- Splash cover and control panel of a bench syringe pump, wiped with 70% ethanol.
- 300 a year; no money for injection moulds.
- Datum: left end, front, bench (x/y/z, mm).
- Base pan inside: x 2.5–227.5, y 2.3–101.7, sides up to z 14; M3 threads at x 23 and 207, z 9, front and rear.
- Deck top z 42, above a frame reaching z 40. Panel top z 31, ahead of y 55.
- 8 mm steel spacers cross the deck at 50/71, 50/89, 80/64, 98.5/89. Their 70 N must bypass the cover. A 2 mm pin sweeps x 82.8–86.1 at y 71.5.
- Pusher 16x28 above the deck, neck 8x7, centred x 121–211, y 80. The cover is lowered over it. A 38.5x32 slot plate, screwed to the frame at x 188–226.5, y 80, then closes the deck around the neck.
- Panel: dial 139.5/22; keys 164.5, 184.5, 204.5/22; lamps 184.5, 204.5/43; one 110.5x49 film glued over keys and lamps at 172/27.5; card with lid 95.5x34x2.5 at 57.5/27.
- Right side, z 17: rocker cut-out 19.2x6.8 at y 16; power plug at y 35.

An injection mould is ruled out, so the cover is vacuum formed from PVC, which needs only a cheap tool and stands ethanol. Forming stretches the sheet to about twice its area, some 490 cm² from 240 cm², so the wall, drawn as an even 1.8 mm, needs sheet of about 3.7 mm; 1.8 mm sheet would come out at about 0.9 mm on average. Even from the thicker sheet the wall is 1.8 mm only on average. Whatever clips into the wall or hangs from it, such as the rocker, must be fitted to the thickness as formed, not as drawn.

The walls lean 1° to leave the tool. Outside edges are rounded 2.5 mm, because sheet drawn into a sharp corner goes thin. The skirt clears the pan's front and rear by 0.5 mm at the bottom and 0.3 mm at the top of the pan's sides. All openings are cut after forming.

The spacers pass through 9 mm holes, 0.5 mm clear all round, so the 70 N never reaches the thin shell.

The pusher's neck runs in an 8.5 mm slot. The 28 mm wide pusher cannot pass that, so the slot ends in a 39.1 x 32.6 mm hatch at the right, where the pusher stands while the cover is lowered. The slot plate then fills the hatch, 0.3 mm clear all round.

A 3 mm recess sinks the flow card and its lid 0.5 mm below the panel.

The part in FreeCAD (millimetres):

```python
"""Cover."""

import math

import FreeCAD as App
import Part
from FreeCAD import Vector

LENGTH, DEPTH, WALL, DRAFT, EDGE_R = 230, 104, 1.8, 1, 2.5
RIM_Z, PANEL_Z, DECK_Z, STEP_Y, STEP_R = 3, 31, 42, 55.5, 2
AXIS_Y = 80  # the plane of syringe, slot and lead screw
RECESS_AT, RECESS_L, RECESS_W, RECESS_DEEP = (57.5, 27), 97, 35.5, 3
SLOT_X, SLOT_W = 116, 8.5
CASE_SCREW_X, CASE_SCREW_Z = (23, 207), 9
ROCKER_Y, SOCKET_Y, SIDE_Z, PLUG_HOLE = 16, 35, 17, 8  # the socket lies 2.5 deep, for a plug 5.5 x 2.1 x 12
ROCKER_CUT = (19.2, 6.8, 0.6)
DIAL_AT = (139.5, 22)
DIAL_HOLE = 3.6
KEYS_AT = [(164.5 + 20 * k, 22) for k in range(3)]
LAMPS_AT = [(x, 43) for x, _ in KEYS_AT[1:]]
KEY_HOLE = 17
LENS_HOLE = 6.1
DRIVE_X = 75
BLOCK_T = 10
MOTOR_X = 47
MOUNT_T = 6
ROD_Y = 71.5
BUTTON_TRAVEL = 1.3
BUTTON_PIN_D = 2
PIN_PROUD = 1.1
PIN_PASS = 5
BUTTON_PIN_X = DRIVE_X + BLOCK_T + PIN_PROUD - BUTTON_PIN_D / 2
PIN_PASS_AT = (BUTTON_PIN_X - BUTTON_TRAVEL / 2, ROD_Y)
PLATE_X = 188
PLATE_L = 38.5
PLATE_W = 32
PLATE_R = 2
HOLDER_SCREWS_AT = [(MOTOR_X + MOUNT_T / 2, 71), (MOTOR_X + MOUNT_T / 2, 89), (DRIVE_X + BLOCK_T / 2, 64), (98.5, 89)]
COLLAR_D = 8
CLEAR = {2: 2.4, 3: 3.4, 8: 8.2}  # clearance holes
SLOPE = math.tan(math.radians(DRAFT))


def rounded_rectangle(at, length, width, radius, z):
    """A level wire around that centre."""
    x, y = at
    a, b = length / 2 - radius, width / 2 - radius
    centres = [(x + a, y + b), (x - a, y + b), (x - a, y - b), (x + a, y - b)]
    arcs = [
        Part.makeCircle(radius, Vector(cx, cy, z), Vector(0, 0, 1), 90 * i, 90 * i + 90)
        for i, (cx, cy) in enumerate(centres)
    ]
    edges = []
    for arc, following in zip(arcs, arcs[1:] + arcs[:1]):
        edges += [arc, Part.makeLine(arc.Vertexes[1].Point, following.Vertexes[0].Point)]
    return Part.Wire(edges)


def cover_form(inset=0, bottom=RIM_Z):
    """The solid that the cover's outside encloses, or with inset its inside."""
    top, panel, riser = DECK_Z - inset, PANEL_Z - inset, DECK_Z - PANEL_Z
    low = inset + SLOPE * (bottom - RIM_Z)
    high = inset + SLOPE * (top - RIM_Z)
    # the wedge tapers along y, so it is drawn lying down and then stood up
    form = Part.makeWedge(
        low, bottom, low - DEPTH, high - DEPTH, high,
        LENGTH - low, top, -low, -high, LENGTH - high,
    ).rotated(Vector(0, 0, 0), Vector(1, 0, 0), 90)

    step = Part.Face(Part.makePolygon([
        Vector(-1, -1, panel),
        Vector(-1, STEP_Y + inset - SLOPE * riser, panel),
        Vector(-1, STEP_Y + inset + SLOPE * riser, panel + 2 * riser),
        Vector(-1, -1, panel + 2 * riser),
        Vector(-1, -1, panel),
    ])).extrude(Vector(LENGTH + 2, 0, 0))
    corner = [
        e for e in step.Edges
        if e.Length > LENGTH and e.CenterOfMass.y > 0 and e.CenterOfMass.z < panel + 1
    ]
    form = form.cut(step.makeFillet(STEP_R + inset, corner))

    def in_cove(e):
        return e.Length > LENGTH / 2 and e.CenterOfMass.y > 10 and e.CenterOfMass.z < top - 1

    outer = [e for e in form.Edges if e.CenterOfMass.z > bottom + 1 and not in_cove(e)]
    form = form.makeFillet(EDGE_R - inset, outer)

    # recess for the flow card
    length, width, radius = RECESS_L + 2 * inset, RECESS_W + 2 * inset, 2 + inset
    shrink = SLOPE * RECESS_DEEP
    floor_z = panel - RECESS_DEEP
    recess = Part.makeLoft([
        rounded_rectangle(RECESS_AT, length - 2 * shrink, width - 2 * shrink, radius - shrink, floor_z),
        rounded_rectangle(RECESS_AT, length, width, radius, panel),
    ], True, True)
    floor = [e for e in recess.Edges if abs(e.CenterOfMass.z - floor_z) < 0.01]
    form = form.cut(recess.makeFillet(0.5 + inset, floor))
    mouth = [
        e for e in form.Edges
        if abs(e.CenterOfMass.z - panel) < 0.01
        and abs(e.CenterOfMass.x - RECESS_AT[0]) < length / 2 + 0.1
        and abs(e.CenterOfMass.y - RECESS_AT[1]) < width / 2 + 0.1
    ]
    return form.makeFillet(STEP_R - inset, mouth)


CUT_Z = PANEL_Z - 3
CUT_H = DECK_Z + 1 - CUT_Z


def deck_opening():
    """The pusher's slot, and the hatch through which the pusher passes as the cover goes on."""
    hatch = rounded_rectangle((PLATE_X + PLATE_L / 2, AXIS_Y), PLATE_L + 0.6, PLATE_W + 0.6, PLATE_R + 0.3, CUT_Z)
    slot_l = PLATE_X + 5 - SLOT_X
    slot = rounded_rectangle((SLOT_X + slot_l / 2, AXIS_Y), slot_l, SLOT_W, 2, CUT_Z)
    up = Vector(0, 0, CUT_H)
    return Part.Face(hatch).extrude(up).fuse(Part.Face(slot).extrude(up)).removeSplitter()


DECK_HOLES = [*((at, COLLAR_D + 1) for at in HOLDER_SCREWS_AT), (PIN_PASS_AT, PIN_PASS)]  # for the spacers and the button's pin
PANEL_HOLES = [(DIAL_AT, DIAL_HOLE), *((at, KEY_HOLE) for at in KEYS_AT), *((at, LENS_HOLE) for at in LAMPS_AT)]

cover = cover_form().cut(cover_form(WALL, RIM_Z - 1))

cover = cover.cut(deck_opening())
for (x, y), d in DECK_HOLES + PANEL_HOLES:
    cover = cover.cut(Part.makeCylinder(d / 2, CUT_H, Vector(x, y, CUT_Z)))

rocker_w, rocker_h, rocker_r = ROCKER_CUT
rocker = Part.makeBox(3, rocker_w, rocker_h, Vector(LENGTH - 3, ROCKER_Y - rocker_w / 2, SIDE_Z - rocker_h / 2))
rocker = rocker.makeFillet(rocker_r, [e for e in rocker.Edges if e.Length < 3.1])
cover = cover.cut(rocker)
cover = cover.cut(Part.makeCylinder(PLUG_HOLE / 2, 3, Vector(LENGTH - 3, SOCKET_Y, SIDE_Z), Vector(1, 0, 0)))

# through the front and the back wall
for x in CASE_SCREW_X:
    cover = cover.cut(Part.makeCylinder(CLEAR[3] / 2, DEPTH + 2, Vector(x, -1, CASE_SCREW_Z), Vector(0, 1, 0)))

result = cover
Part.show(result)
```
